A resolver on the back of our motor has to be turned to its exact angle and then fixed there. Three of your parts do the fixing, 18,000 a year.

The resolver's flange is 52.4 mm in diameter and 4 mm thick; behind it the body is 47 mm. It lies in a recess in an aluminium hub, with the flange 0.2 mm proud of the surface round it. M4 threads stand 32.5 mm from the axis at 0, 120 and 240 degrees, each in a boss 9 mm across. They are tightened to 0.8 N m. I'd like the resolver to come out with the screws only loosened, so nothing small falls into the motor.

To release without removing the screw, the clamp is a cam washer: a 16 mm disc with one side cut flat, 6 mm from the hole.

With the round side in, it reaches to 24.5 mm from the axis. That laps the flange by 1.7 mm and clears the body by 1 mm. Turned flat side in, it stops at 26.5 mm, and the 26.2 mm flange passes.

The screw pulls with about 0.8 / (0.2 × 0.004) = 1 kN. As the flange stands 0.2 mm proud, the washer leans by a degree, toe on the flange and heel on the boss. By leverage the toe gets some 420 N. Bending across the 4.5 mm hole is then 420 × 6.3 / (11.5 × 2.5² / 6) = 220 MPa, which S355 stands at 2.5 mm thick.

It is blanked and pierced in one stroke, tumbled and zinc plated. The corners of the flat are rounded by 1.5 mm.

The part in FreeCAD (millimetres):

```python
"""Resolver clamp. A cam washer: turned flat side in, it lets the resolver pass."""

import FreeCAD as App
import Part
from FreeCAD import Vector

CLAMP_D = 16
CLAMP_FLAT = 6
CLAMP_T = 2.5
THREADS = {4: (0.7, 3.3, 4.5), 5: (0.8, 4.2, 5.5), 8: (1.25, 6.8, 9)}  # pitch, core drill, clearance hole

# Tightened to 0.8 N m, it leans by a degree, with its toe on the resolver and its heel on the boss; it is drawn level
cam = Part.makeCylinder(CLAMP_D / 2, CLAMP_T)
cam = cam.cut(Part.makeBox(CLAMP_D, CLAMP_D, CLAMP_T, Vector(CLAMP_FLAT, -CLAMP_D / 2, 0)))

# The upright edges at the two ends of the flat
corners = [
    e for e in cam.Edges
    if abs(e.CenterOfMass.x - CLAMP_FLAT) < 1e-4 and abs(e.CenterOfMass.z - CLAMP_T / 2) < 1e-4
]
cam = cam.makeFillet(1.5, corners)

clamp = cam.cut(Part.makeCylinder(THREADS[4][2] / 2, CLAMP_T))

result = clamp
Part.show(result)
```
